Closing the side of a round valve housing, this plug also sets how far a small sliding valve can travel. All distances are from the housing's axis, along the plug.
- The slide runs in an 8 mm bore and must stop at 18 mm. Its tip is 5 mm across.
- The bore is threaded M10 x 1 from 34 to 46 mm.
- At 46 mm lies a flat seat in a 16 mm counterbore, for a copper washer 10 x 14 x 1.
- The housing is 108 mm across, and the plug's axis passes 12 mm above the housing's. The surface is therefore at 52.6 mm over the plug's middle and at 50.2 mm over the counterbore's upper edge, and nothing may stand out of it.
- Oil behind the plug reaches 7.5 MPa and must not weep.
- The plug is removed with a hand tool to clean the slide.
- One per unit, 300 units a year.

Two jobs on one axis make this a turned piece: nose and thread in one chucking, then the head. C45 takes the slide's repeated knocks and the tightening torque.

From the washer's outer face at 47 mm, a 29 mm long nose and thread reaches exactly to 18 mm. The nose is 7.5 mm across, so it clears the 8 mm bore and still backs the whole 5 mm tip. The thread is 8.5 mm long, with a relief under the head so that the head pulls down flat on the washer.

The head is 14 mm across and 3.5 mm high and ends at 50.5 mm. At 5 mm high its upper edge would stand about 1.1 mm out of the round housing; at 3.5 mm the edge lies 0.3 mm below the surface. There is no room for a spanner round it, so it has a 5 mm hexagon socket, 3.5 mm deep. Below the socket about 34 mm² of steel remains. Oil over the full 14 mm washer pushes with 1.15 kN, or 34 MPa there.

The model, in CadQuery:

```python
"""Valve plug. Z = 0 is the head's underside, 47 mm from the housing's axis, and Z points outward."""

import math
import cadquery as cq

M10F_d = 10

drill_point = 118

shuttle_tip = 13.5
shuttle_travel = 4.5
shuttle_stop = shuttle_tip + shuttle_travel  # the bore's floor on one side, the plug's nose on the other
gauge_washer = 1
plug_floor, plug_head, plug_head_len, plug_thread, plug_nose, plug_key, plug_key_depth = 46, 14, 3.5, -11, 7.5, 5, 3.5  # the low head stays inside the round housing
plug_x = plug_floor + gauge_washer
plug_tip = shuttle_stop - plug_x
plug_relief_z, plug_relief_width, plug_relief_d = -2.5, 2.5, 8.4
plug_pilot_d, plug_pilot_depth = plug_key + 0.2, plug_key_depth + 1.5

# Nose, thread and head
nose = (
    cq.Workplane("XY", origin=(0, 0, plug_tip))
    .circle(plug_nose / 2)
    .extrude(plug_thread - plug_tip)
    .faces("<Z")
    .edges()
    .chamfer(0.5)
)
thread = (
    cq.Workplane("XY", origin=(0, 0, plug_thread))
    .circle(M10F_d / 2)
    .extrude(-plug_thread)
    .faces("<Z")
    .edges()
    .chamfer(0.8)
)
head = (
    cq.Workplane("XY")
    .circle(plug_head / 2)
    .extrude(plug_head_len)
    .faces("<Z")
    .edges()
    .chamfer(0.3)
    .faces(">Z")
    .edges()
    .chamfer(0.8)
)

# Thread relief under the head
relief = (
    cq.Workplane("XY", origin=(0, 0, plug_relief_z))
    .circle((M10F_d + 1) / 2)
    .circle(plug_relief_d / 2)
    .extrude(plug_relief_width)
)

# Pilot of the key socket
pilot_point = plug_pilot_d / 2 / math.tan(math.radians(drill_point / 2))
pilot = (
    cq.Workplane("XZ", origin=(0, 0, plug_head_len))
    .polyline([
        (0, 0),
        (0, -plug_pilot_depth - pilot_point),
        (plug_pilot_d / 2, -plug_pilot_depth),
        (plug_pilot_d / 2, 0),
    ])
    .close()
    .revolve(360, (0, 0), (0, 1))
)

# Key socket
socket = (
    cq.Workplane("XY", origin=(0, 0, plug_head_len))
    .polygon(6, plug_key / math.cos(math.radians(30)))
    .extrude(-plug_key_depth)
)

plug = nose.union(thread).union(head).cut(relief).cut(pilot).cut(socket)

result = plug
```
